Spray liquid at 25 bar runs through a ring of stainless tube, 14 mm outside with a 1.5 mm wall, and enters or leaves it at thirteen points. Each point needs a boss on the tube, over a 7 mm hole. Twelve take a nozzle and one the feed. Both have a G1/4 thread 7 mm long and seal with a ring under their shoulder, which must sit 13 mm from the tube's surface. The liquid is corrosive, and nozzles are changed often. At 50 machines a year that makes 650 bosses.

The boss is welded to a stainless tube and wetted by crop chemicals, so it is 316 too. It is turned from bar with the thread cut in the same setting; the foot is then coped on the mill to the tube's 14 mm diameter, so that it sits like a saddle and the weld has an even gap. For that the foot is turned to reach 4 mm below the tube's crown: at its flanks the tube lies 3.85 mm below, and a foot of 3 mm would leave a gap of up to 0.85 mm on both sides.

The foot is 12.5 mm across, narrower than the tube, so the weld has tube wall on both sides. From there a cone widens to an 18 mm body, which leaves 2.4 mm round the thread and a flat face for the seal ring. At 25 bar that wall sees about 7 MPa. The thread is 8 mm deep for the 7 mm shank, with drill depth below it for the tap, and a 7 mm bore carries on into the tube.

CAD program (CadQuery, mm):

```python
"""Ring boss. Its thread is G1/4."""

import cadquery as cq

RING_D = 14
BOSS_D = 18
BOSS_L = 13
BOSS_FOOT = (12.5, 4)  # the tube's flanks lie 3.85 below its crown
BOSS_BORE = 7
G14 = 13.16
G14_DRILL = 11.8
G14_LENGTH = 8
G14_DEEP = 10.1

(foot, long), r, bore, floor = BOSS_FOOT, BOSS_D / 2, BOSS_BORE / 2, BOSS_L - G14_LENGTH

profile = [
    (bore, -long),
    (foot / 2, -long),
    (foot / 2, 0.5),
    (r, 4),
    (r, BOSS_L - 0.5),
    (r - 0.5, BOSS_L),
    (G14 / 2, BOSS_L),
    (G14 / 2, floor),
    (G14_DRILL / 2, floor),
    (G14_DRILL / 2, BOSS_L - G14_DEEP),
    (bore, BOSS_L - G14_DEEP - 0.3 * (G14_DRILL - BOSS_BORE)),
]
boss = cq.Workplane("XZ").polyline(profile).close().revolve(360, (0, 0, 0), (0, 1, 0))

ring = cq.Workplane("YZ", origin=(-r, 0, -RING_D / 2)).circle(RING_D / 2).extrude(BOSS_D)

result = boss.cut(ring)
```
